The root joint of a robot finger turns on two short pivots, one from each side. Each is fitted from outside, with the finger already between the ears of its steel yoke, and must come out again for service.

- Yoke ear: 3 mm thick, tapped M5 × 0.5 right through. Take its outer face as the datum.
- Finger: a bronze bush, 4 mm bore, with its flange's face 3.1 mm and its far end 6.5 mm inward from the datum.
- Nothing may reach further inward than 6.5 mm, where a rod end moves.
- The finger swings through 71°, with slight running play.
- Load: 290 N across each pivot at the finger's hardest grip.
- It must not work loose.
- 60 a year.

One turned piece does both jobs: a screw in the ear and a plain pin in the bush. Pin, thread and the head's underside are cut in one set-up, so the pin runs true to the thread.

The pin is 3.97 mm across and 3.5 mm long, and ends level with the bush. The load acts 2 mm from the ear, so the stress is 290 × 2 / 6.14 = 94 MPa. Pressure in the bush is 290 / (4 × 3) = 24 MPa. Tempered 42CrMo4, nickel plated, takes both easily. The pin is smaller than the thread's core, so it passes through the ear.

The thread has only 2 mm of length beside its relief; at 0.5 mm pitch that is four turns. A 7 mm head, 1.3 mm high, clamps against the ear, and threadlocker secures it. The socket takes a 2.5 mm key.

The model, in OpenSCAD:

```openscad
// Pivot screw.

$fn = 96;
eps = 0.01;

LEAD_IN = 0.3;
PIVOT_PLAY = 0.03;
EAR_IN = 13.5;
EAR_OUT = 16.5;
// for a 2.5 key
PIVOT_HEAD_D = 7;
PIVOT_HEAD = 1.3;
PIVOT_SOCKET = 2.55;
PIVOT_SOCKET_DEPTH = 2.4;
PIVOT_THREAD = 5;
PIVOT_NECK_D = 4.3;
PIVOT_NECK = 1;
PIVOT_D = 4;
PIVOT_PILOT = PIVOT_SOCKET + 0.05;
PIVOT_PILOT_DEPTH = PIVOT_SOCKET_DEPTH + 0.6;
CHEEK_IN = 10;

module bore(d, depth) {
    translate([0, 0, -depth])
        cylinder(d = d, h = depth + eps);
}

module hex_socket(z, af, depth) {
    translate([0, 0, z - depth])
        cylinder(r = af / 2 / cos(30), h = depth + eps, $fn = 6);
}

ear = EAR_IN - EAR_OUT;
end = CHEEK_IN - EAR_OUT;
pin = (PIVOT_D - PIVOT_PLAY) / 2;

module half() {
    polygon([
        [0, end],
        [pin - LEAD_IN, end],
        [pin, end + LEAD_IN],
        [pin, ear],
        [PIVOT_THREAD / 2 - LEAD_IN, ear],
        [PIVOT_THREAD / 2, ear + LEAD_IN],
        [PIVOT_THREAD / 2, -PIVOT_NECK],
        [PIVOT_NECK_D / 2, -PIVOT_NECK],
        [PIVOT_NECK_D / 2, 0],
        [PIVOT_HEAD_D / 2, 0],
        [PIVOT_HEAD_D / 2, PIVOT_HEAD - LEAD_IN],
        [PIVOT_HEAD_D / 2 - LEAD_IN, PIVOT_HEAD],
        [0, PIVOT_HEAD]
    ]);
}

difference() {
    rotate_extrude() half();
    translate([0, 0, PIVOT_HEAD])
        bore(PIVOT_PILOT, PIVOT_PILOT_DEPTH);
    hex_socket(PIVOT_HEAD, PIVOT_SOCKET, PIVOT_SOCKET_DEPTH);
}
```
